Left outer wall of a hot food cabinet; it must come off for service. Heights are from the kitchen floor, depths from the front plane.

- Reaches from the base (162 mm) to the top cover (1,869), and back to depth 734.
- M4 screws enter 13 mm inside its outer face: from above at depths 67.5, 367.5 and 667.5; from below at 200 and 520; from behind at heights 240, 725, 1,210, 1,695 and 1,800.
- At the front, eight M4 screws pass through to a bar, 16 mm inside the outer face, at heights 322, 552, 642, 833, 1,086, 1,270, 1,360 and 1,597. The control panel begins 32 mm inside.
- Two hand pulls with bodies of 43.7 x 95.7 mm snap in at height 1,181, depths 82.5 and 652.5.
- A motor bay above 1,738 needs air, but no splashes.
- Light; wiped with detergent.
- 2,000 a year; sheets 2,500 x 1,250 mm.

Low mass and daily wiping lead to 0.91 mm stainless 304. Folds on all four edges stiffen it: 32 mm at the front, up to the control panel, and 25 mm on the other three.

The screws from above, below and behind must find a thread in these folds. Bare sheet gives an M4 screw only 0.91 / 0.7 = 1.3 turns. I draw each of the ten holes into a collar 1 mm high, which makes 2.7 turns and needs no loose nuts behind a closed panel. The eight front holes are plain, 5.2 mm.

The bay gets fifteen louvres in three groups, 105 mm long and standing 5 mm out. They open downward, so splashes run off.

Collars and louvres are both formed on the turret punch, which also cuts the outline and the two 44 x 96 mm openings for the pulls. The punch forms upward, but the louvres stand outward and the collars inward, so the blank is turned over between the two. The blank is about 1.75 m long and fits the sheet.

CAD program (FreeCAD, mm):

```python
"""Left side. x = 0 is the middle of the cabinet; the panel's outer face lies at x = -350."""

import FreeCAD as App
import Part
from FreeCAD import Vector

SKIN = 0.91
HEAVY = 1.9
PAD = 4.76
BEND = 2 * SKIN  # what a bend takes of each leg
WIDE_CLEAR = 5.2
COLLAR = 1
CASTOR_H = 155.5
DECK = CASTOR_H + PAD + HEAVY
W, D, H = 700, 735, 1870
TOP, REAR = H - SKIN, D - SKIN
JAMB, FLANGE, JAMB_X, EDGE_X = 32, 25, 334, 337
LOUVRE_L, LOUVRE_W, LOUVRE_H, LOUVRE_PITCH, LOUVRE_Z, LOUVRE_ROWS, LOUVRE_GROUPS = 105, 10, 5, 19, 1747, 5, 222
PULL_CUT = (44, 96)
PULL_Z = 1181
PULL_SPAN = 570
DOOR_H = 740
DOOR_ZS = UPPER, LOWER = 968, 204
HINGE_ZS = (10, 521)
HINGE_SCREW_ZS = (84, 108, 132)
LATCH_OFF = 23
LATCH_PITCH = 90
LATCH_ZS = (UPPER + DOOR_H / 2 - LATCH_OFF, LOWER + DOOR_H / 2 + LATCH_OFF)
FAN_Z = 1800
BOTH = (-1, 1)

TOP_SCREWS = [(-EDGE_X, D / 2 + k * 300) for k in (-1, 0, 1)]
FOOT_SCREWS = [(-EDGE_X, y) for y in (200, 520)]
REAR_SCREWS = [(-EDGE_X, 240 + 485 * k) for k in range(4)]
BACK_SCREWS = [(-EDGE_X, FAN_Z)]
STRIKE_SCREWS = [(-JAMB_X, z + s * LATCH_PITCH / 2) for z in LATCH_ZS for s in BOTH]
JAMB_SCREWS = [(-JAMB_X, z + k + HINGE_SCREW_ZS[1]) for z in DOOR_ZS for k in HINGE_ZS]
JAMB_HOLES = STRIKE_SCREWS + JAMB_SCREWS
SIDE_LOUVRES = [
    Vector(-W / 2, D / 2 + g * LOUVRE_GROUPS, LOUVRE_Z + k * LOUVRE_PITCH)
    for g in (-1, 0, 1)
    for k in range(LOUVRE_ROWS)
]


def strip(placement, width, first, second, length):
    """A bent strip: a web of the given width, with a leg at each end."""
    up = Vector(0, 0, 1)
    near = Vector(BEND, BEND, 0)
    far = Vector(BEND, width - BEND, 0)
    profile = Part.Wire([
        Part.makeLine(Vector(first, 0, 0), Vector(BEND, 0, 0)),
        Part.makeCircle(BEND, near, up, 180, 270),
        Part.makeLine(Vector(0, BEND, 0), Vector(0, width - BEND, 0)),
        Part.makeCircle(BEND, far, up, 90, 180),
        Part.makeLine(Vector(BEND, width, 0), Vector(second, width, 0)),
        Part.makeLine(Vector(second, width, 0), Vector(second, width - SKIN, 0)),
        Part.makeLine(Vector(second, width - SKIN, 0), Vector(BEND, width - SKIN, 0)),
        Part.makeCircle(SKIN, far, up, 90, 180),
        Part.makeLine(Vector(SKIN, width - BEND, 0), Vector(SKIN, BEND, 0)),
        Part.makeCircle(SKIN, near, up, 180, 270),
        Part.makeLine(Vector(BEND, SKIN, 0), Vector(first, SKIN, 0)),
        Part.makeLine(Vector(first, SKIN, 0), Vector(first, 0, 0)),
    ])
    solid = Part.Face(profile).extrude(Vector(0, 0, length))
    solid.Placement = placement
    return solid


def collared(panel, points, inward):
    """Drawn holes, tapped M4, lengthen the thread that a sheet gives."""
    reach = SKIN + COLLAR
    collars = [Part.makeCylinder((4 + SKIN) / 2, COLLAR, p, inward) for p in points]
    holes = [Part.makeCylinder(4 / 2, 2 * reach, p - inward * reach, inward) for p in points]
    return panel.fuse(collars).cut(holes)


# Folded blank, relieved at the corners
corner = BEND + 0.3
upright = strip(
    App.Placement(Vector(-W / 2, 0, DECK + corner), App.Rotation()),
    REAR, JAMB, FLANGE, TOP - DECK - 2 * corner,
)
level = strip(
    App.Placement(Vector(-W / 2, REAR - corner, DECK), App.Rotation(Vector(1, 0, 0), 90)),
    TOP - DECK, FLANGE, FLANGE, REAR - 2 * corner,
)
pulls = [
    Part.makeBox(
        6, PULL_CUT[0], PULL_CUT[1],
        Vector(-W / 2 - 3, D / 2 + s * PULL_SPAN / 2 - PULL_CUT[0] / 2, PULL_Z - PULL_CUT[1] / 2),
    )
    for s in BOTH
]
jamb_holes = [
    Part.makeCylinder(WIDE_CLEAR / 2, 20, Vector(x, -10, z), Vector(0, 1, 0))
    for x, z in JAMB_HOLES
]
panel = upright.fuse(level).removeSplitter().cut(pulls + jamb_holes)

# Collars on the inside of the flanges
panel = collared(panel, [Vector(x, y, TOP - SKIN) for x, y in TOP_SCREWS], Vector(0, 0, -1))
panel = collared(panel, [Vector(x, y, DECK + SKIN) for x, y in FOOT_SCREWS], Vector(0, 0, 1))
panel = collared(
    panel, [Vector(x, REAR - SKIN, z) for x, z in REAR_SCREWS + BACK_SCREWS], Vector(0, -1, 0)
)

# Louvres, open at the bottom
hood = Part.Face(Part.makePolygon([
    Vector(0, -LOUVRE_L / 2, -LOUVRE_W / 2),
    Vector(0, -LOUVRE_L / 2, LOUVRE_W / 2),
    Vector(-LOUVRE_H, -LOUVRE_L / 2, -LOUVRE_W / 2),
    Vector(0, -LOUVRE_L / 2, -LOUVRE_W / 2),
])).extrude(Vector(0, LOUVRE_L, 0))
ends = Part.Face(Part.makePolygon([
    Vector(0, -LOUVRE_L / 2, -LOUVRE_W),
    Vector(0, LOUVRE_L / 2, -LOUVRE_W),
    Vector(-LOUVRE_H, LOUVRE_L / 2 - LOUVRE_H, -LOUVRE_W),
    Vector(-LOUVRE_H, -LOUVRE_L / 2 + LOUVRE_H, -LOUVRE_W),
    Vector(0, -LOUVRE_L / 2, -LOUVRE_W),
])).extrude(Vector(0, 0, 2 * LOUVRE_W))
hood = hood.common(ends)

louvres = [hood.translated(place) for place in SIDE_LOUVRES]
hollows = [louvre.translated(Vector(SKIN, 0, 0)) for louvre in louvres]
vented = panel.fuse(louvres).cut(hollows)

result = vented.removeSplitter()
Part.show(result)
```
